Under the drone hangs a 112 mm camera ball with flat sides, held between two arms. Each arm needs a cover that completes the ball's outline and protects the pivot behind it. One design should suit both sides; that makes 120 a year.

z runs outward from the ball's centre along the tilt axis, y up. The arm is a disc, 46.6 mm in radius, with its outer face at z = 31. A post 22 mm wide rises from it above y = 34 and reaches z = 39. The pivot's housing has a 20 mm radius and ends at z = 45.5, with screw heads to z = 48. A camera lead loops out to z = 52 near the axis.

For attachment, the arm has a 6 mm boss at y = −36 that ends at z = 36 and takes a 2.2 mm tapping screw.

Airflow of 20 m/s puts under 2 N on it. Grass and sun.

Completing the ball means a spherical cap of 56 mm radius, cut off flat at z = 31.05, just clear of the arm's disc. It is about 93 mm across and 25 mm deep.

The wall is 1.2 mm. Air load is under 2 N, so knocks from grass and handling set it, and the inside at 54.8 mm still clears the lead. Sintered PA12 makes the cap with its boss in one piece, without a mould, and is painted.

One screw is enough. A 7.2 mm boss reaches in from the wall and rests on the arm's own boss at z = 36. The screw's head sits at z = 37.5 in a 4.8 mm well, below the round surface, with 1.5 mm of material under it.

At the top, a notch 22.6 mm wide straddles the post with 0.3 mm on each side and keeps the cap from turning about its single screw. The shape is symmetrical left to right, so it fits either arm.

The model, in build123d:

```python
"""Cheek."""

from build123d import *

BALL_R = 56
BALL_HALF = 28
BASE = (Align.CENTER, Align.CENTER, Align.MIN)
CUT = Mode.SUBTRACT
CHEEK_X, CHEEK_T, ARM = BALL_HALF + 1, 2, (22, 10)
CHEEK_SCREW, CHEEK_BOSS, CHEEK_SEAT = (0, -36), 36, 37.5  # under the ball's side

with BuildPart() as cheek:
    Sphere(BALL_R)
    Sphere(BALL_R - 1.2, mode=CUT)
    with Locations((*CHEEK_SCREW, CHEEK_BOSS)):
        Cylinder(3.6, 12, align=BASE)
    Sphere(BALL_R, mode=Mode.INTERSECT)
    split(bisect_by=Plane.XY.offset(CHEEK_X + CHEEK_T + 0.05))
    with Locations((*CHEEK_SCREW, CHEEK_SEAT)):
        Cylinder(1.25, 10, mode=CUT)
        Cylinder(2.4, 12, align=BASE, mode=CUT)
    with Locations((0, 30, CHEEK_X + ARM[1] + 0.3)):
        Box(ARM[0] + 0.6, 40, 20, align=(Align.CENTER, Align.MIN, Align.MAX), mode=CUT)

result = cheek.part
```
